A 60 mm square servo motor drives a toothed belt inside a robot arm, and this part carries the motor and lets it slide 5 mm along the belt to set the tension. Measured from the shaft axis, the motor has a 50 mm pilot, 3 mm high, and four M5 screws on a 70 mm circle at 45 degrees, which reach 6 mm past its flange. The arm offers a flat seat with four M4 threads at ±22 mm along the belt and ±38 mm across it; their heads, on 9 mm washers, lie on the motor's side at one motor and on the pulley's side at the other. The belt pulls with up to 200 N, and two motors in each of 300 arms a year are mounted this way.

The plate needs a true pilot seat, threads for the motor and slots for the slide. It is 6 mm S235, so the M5 screws find 6 mm of thread, more than their own diameter.

At 64 x 88 mm it is just wider than the motor along the belt, and longer across it. The M4 screws at ±38 mm then clear the motor's side at 30 mm, with 3.5 mm left beside the washers. Their slots are 4.5 mm wide and let the plate move 2.5 mm either way. Friction holds the tension: four screws at only 2 kN each, with a friction of 0.15, resist 1.2 kN against the belt's 200 N.

The laser cuts outline, slots and a 48 mm hole. The hole is then bored to 50 mm, because the pilot centres the motor, and the M5 holes are tapped. Zinc plating keeps rust off.

The model, in OpenSCAD:

```openscad
// Motor plate 60.

$fn = 96;

// Motor
PILOT = 50;
CIRCLE = 70;
SCREW = 5;

// Plate
PLATE_T = 6;
PLATE_H = 88;
PLATE_L = 64;
PLATE_R = 6;
PLATE_SCREWS = [44, 76];
PLATE_SLIDE = 5;
CLEARANCE = 4.5;  // M4

module rounded_rectangle(w, h, r) {
    offset(r) square([w - 2 * r, h - 2 * r], center = true);
}

module slot(slide, d) {
    hull()
        for (x = [-slide / 2, slide / 2])
            translate([x, 0]) circle(d = d);
}

module motor_plate_blank() {
    difference() {
        rounded_rectangle(PLATE_L, PLATE_H, PLATE_R);
        for (a = [-1, 1], b = [-1, 1])
            translate([a * PLATE_SCREWS[0] / 2, b * PLATE_SCREWS[1] / 2])
                slot(PLATE_SLIDE, CLEARANCE);  // to tension the belt
    }
}

module motor_plate_cuts() {
    // motor pilot
    circle(d = PILOT, $fn = 192);

    // motor screws
    for (k = [0:3])
        rotate(45 + 90 * k) translate([CIRCLE / 2, 0]) circle(d = SCREW);
}

linear_extrude(PLATE_T)
    difference() {
        motor_plate_blank();
        motor_plate_cuts();
    }
```
